Design the cover that closes the space between a conveyor's tail pulley and its last roller, under the carrying belt, with a gap of 5 mm or less to the pulley, whose front surface turns downward past it. Measured from the pulley's axis, the drum is 152.4 mm across, 150.8 mm at its ends and 425.5 mm long, the belt runs 76.2 mm above, and the roller's surface comes as near as 195 mm ahead; the cover travels with the pulley between two cheeks 439.5 mm apart, on rubber grommets for 14 mm holes in 3 mm sheet, 105 and 165 mm ahead and 49 mm up, whose flanges hold it 3.5 mm off each cheek. One cheek may lead the other by 13 mm, a guard wall is to hang from the cover 86 mm ahead, a tipping 90 kg tote can press on its front edge with 883 × 171 / 182 = 830 N, and 300 are made a year.

Because the cover moves with the pulley, its gap can be set once and holds at every belt tension. The rear lip dips 30 degrees toward the drum and ends 3.3 mm from it in the middle and 4.1 mm at the tapered ends. The lip is 426.4 mm long, so it covers the whole drum while the cheeks are level. With one cheek 13 mm ahead, the grommets, on average 135 mm ahead of the axis, shift the pan 135 × 13 / 430 = 4.1 mm along the drum, and 3.6 mm of one end lies bare. The drum's edge is then up to √(3.6² + 4.1²) = 5.5 mm from the lip, which misses the 5 mm allowed. So the lip must be made 2 mm longer at each end, 430.4 mm in all: 1.6 mm stays bare, at most √(1.6² + 4.1²) = 4.4 mm from the lip. The lip's tip, 85 mm behind the middle of the grommets, then swings 85 × 13 / 430 = 2.6 mm toward a cheek that is 4.5 mm away, and stays clear of it.

S235 sheet of 3.04 mm suits the grommets, and laser cutting with four folds needs no tooling for 300 a year. The top lies 71 mm above the axis, 5 mm under the belt. The front edge is folded down 22 mm, so a belt pressed onto the pan leaves over a radius; it ends 188 mm ahead of the axis, 7 mm short of the roller.

The side ears are 38 mm deep and hold the four grommets, which let the pan skew when one cheek leads. Their inner faces are only 0.5 mm outside the drum's ends, so they are cut back on an arc 4.8 mm clear of those ends.

The model, in CadQuery:

```python
"""Tail pan. It travels and skews with the pulley, so that its rear lip, which dips toward the shell, stays within 5 mm of it. It lies face down here; y counts from the pulley's axis."""

import math
import cadquery as cq

INCH = 25.4
GAUGE = 3.04  # 11 gauge
PLATE = 4.76
BEND = 2 * GAUGE  # outside radius
RELIEF = 1.5  # a bend stops this far short of a corner
HALF = 9 * INCH  # half the width between frames
CHANNEL_H = 108
TOP_V = CHANNEL_H / 2
AXLE_V = 35
CARRIER_D = 48.3
BELT_V = AXLE_V + CARRIER_D / 2  # underside of the top run
PULLEY_D = 6 * INCH
PULLEY_V = BELT_V - PULLEY_D / 2
PAN_LIP = 22
SLIDE_OUT = GAUGE + 0.8
CRADLE_T = 7.94
CRADLE_X = HALF + SLIDE_OUT - PLATE - CRADLE_T  # its inner face
TAIL_PAN_Y, TAIL_PAN_LIP, TAIL_PAN_SLOPE = (-188, -56), 18, 30  # its rear lip dips toward the shell
TAIL_PAN_EAR, TAIL_PAN_EAR_GAP = 38, 4  # the ears are cut back round the shell
TAIL_PAN_BOLTS = ((-165, 49), (-105, 49))
GROMMET_HOLE = 14
GROMMET_FLANGE = 3.5
TAIL_PAN_X = CRADLE_X - GROMMET_FLANGE


def flange(start, end, height, t=GAUGE, past=(0, 0), angle=90):
    """A bend and its leg. The web lies on z = 0 to the left of the edge from start to end; stood upright, the leg rises to height, and it runs past the bend's two ends."""
    start, end = cq.Vector(*start), cq.Vector(*end)
    along, length = (end - start).normalized(), (end - start).Length
    section = cq.Plane(origin=end, xDir=along.cross(cq.Vector(0, 0, 1)), normal=along * -1)
    a = math.radians(angle)

    def on_bend(r, turn):
        return (r * math.sin(turn), 2 * t - r * math.cos(turn))

    inner, outer = on_bend(t, a), on_bend(2 * t, a)
    run = ((height - 2 * t) * math.cos(a), (height - 2 * t) * math.sin(a))
    bend = (
        cq.Workplane(section)
        .moveTo(0, 0)
        .threePointArc(on_bend(2 * t, a / 2), outer)
        .lineTo(*inner)
        .threePointArc(on_bend(t, a / 2), (0, t))
        .close()
        .extrude(length)
    )
    leg = (
        cq.Workplane(section)
        .workplane(offset=-past[1])
        .polyline([
            inner,
            outer,
            (outer[0] + run[0], outer[1] + run[1]),
            (inner[0] + run[0], inner[1] + run[1]),
        ])
        .close()
        .extrude(length + sum(past))
    )
    return bend.union(leg)


def pins(d, points):
    """Cylinders across the pan about these points (y, z): the holes through its ears."""
    return cq.Workplane("YZ").pushPoints(points).circle(d / 2).extrude(TAIL_PAN_X + BEND, both=True)


x, front, back = TAIL_PAN_X - BEND, TAIL_PAN_Y[0] + BEND, TAIL_PAN_Y[1] - BEND
filler = (
    cq.Workplane("XY")
    .center(0, (front + back) / 2)
    .rect(2 * x, back - front)
    .extrude(GAUGE)
    .edges("|Z")
    .chamfer(RELIEF)
    .union(flange((RELIEF - x, front), (x - RELIEF, front), PAN_LIP))
    .union(flange((x, front + RELIEF), (x, back - RELIEF), TAIL_PAN_EAR))
    .union(flange((-x, back - RELIEF), (-x, front + RELIEF), TAIL_PAN_EAR))
    .cut(pins(PULLEY_D + 2 * TAIL_PAN_EAR_GAP, [(0, TOP_V - PULLEY_V)]))
    .union(flange((x - RELIEF, back), (RELIEF - x, back), TAIL_PAN_LIP, past=(GAUGE + RELIEF, GAUGE + RELIEF), angle=TAIL_PAN_SLOPE))
    .cut(pins(GROMMET_HOLE, [(y, TOP_V - PULLEY_V - v) for y, v in TAIL_PAN_BOLTS]))
)

result = filler
```
